The cutting plate of a size 22 mincer makes 8 mm mince and carries the front of the auger. It must interchange with stock plates: 82.6 mm across, bore 11.4 mm.

Datum is the face on which the knife runs. Behind it, blades sweep a 73.5 mm circle at 100 rpm. An 11.3 mm hardened pilot passes through and reaches 18 mm forward. The plate sits in an 82.9 mm recess, where a fixed 5 mm pin, centred 41.45 mm from the axis, reaches 5.5 mm forward of the datum and must stop the plate turning under 40 N m. A ring with a 76 mm opening presses on the rim from the front and adjusts to the plate's thickness.

Meat pressure peaks at 10 bar. Washed by hand and oiled. 3,000 a year.

A knife rubs on this face all its life, so it is 420 stainless, hardened through, with face, rim and bore ground. It is turned from bar and drilled.

On a triangular grid of 9 mm, 48 holes of 8 mm fit between the hub and the knife's circle. The outermost end at 36.45 mm radius, so the blades clear them whole. The webs are 1 mm. At 8 mm thickness a solid disc on the 76 mm opening would see 1.24 × 1 × 38² / 8² = 28 MPa; with one ninth of the width left, that is about 250. The bore may double it, which hardened steel still carries.

A hub, 7 high, tapering from 20 to 17, lengthens the pilot's bearing to 15 mm. The notch is 5.2 wide for the pin, which takes 40 / 0.041, nearly 1 kN.

The part in CadQuery (millimetres):

```python
"""Plate. z = 0 is the outer face, from which the hub stands; the notch lies on +X."""

from math import hypot, radians, sin
import cadquery as cq

PLATE_D, PLATE_BORE = 82.6, 11.4  # size 22 standard
HUB_D, HUB_TIP_D, HUB_H = 20, 17, 7
HOLE_D, HOLE_PITCH = 8, 9
PLATE_T, PLATE_EDGE, NOTCH_W = 8, 0.5, 5.2
KNIFE_D = 73.5
RECESS_D = PLATE_D + 0.3
PIN_R = RECESS_D / 2  # the pin lies half in the wall and half in the plate, like a key


def turned(*outline):
    """A solid of revolution about Z, from (diameter, height) corners."""
    return (
        cq.Workplane("XZ")
        .polyline([(d / 2, z) for d, z in outline])
        .close()
        .revolve(360, (0, 0, 0), (0, 1, 0))
    )


def plate_holes():
    """A triangular grid, row by row, between the hub and the circle that the blades sweep."""
    grid = [((i + j / 2) * HOLE_PITCH, j * HOLE_PITCH * sin(radians(60))) for j in range(-4, 5) for i in range(-6, 7)]
    return [p for p in grid if (HUB_D + HOLE_D) / 2 < hypot(*p) < (KNIFE_D - HOLE_D) / 2]


plate = (
    turned((PLATE_BORE, -HUB_H), (HUB_TIP_D, -HUB_H), (HUB_D, 0), (PLATE_D, 0), (PLATE_D, PLATE_T), (PLATE_BORE, PLATE_T))
    .edges("%CIRCLE")
    .edges(cq.selectors.RadiusNthSelector(-1))
    .chamfer(PLATE_EDGE)
)
holes = cq.Workplane("XY").pushPoints(plate_holes()).circle(HOLE_D / 2).extrude(PLATE_T)
notch = cq.Workplane("XY").center(PIN_R + NOTCH_W / 2, 0).slot2D(2 * NOTCH_W, NOTCH_W).extrude(PLATE_T)

result = plate.cut(holes).cut(notch)
```
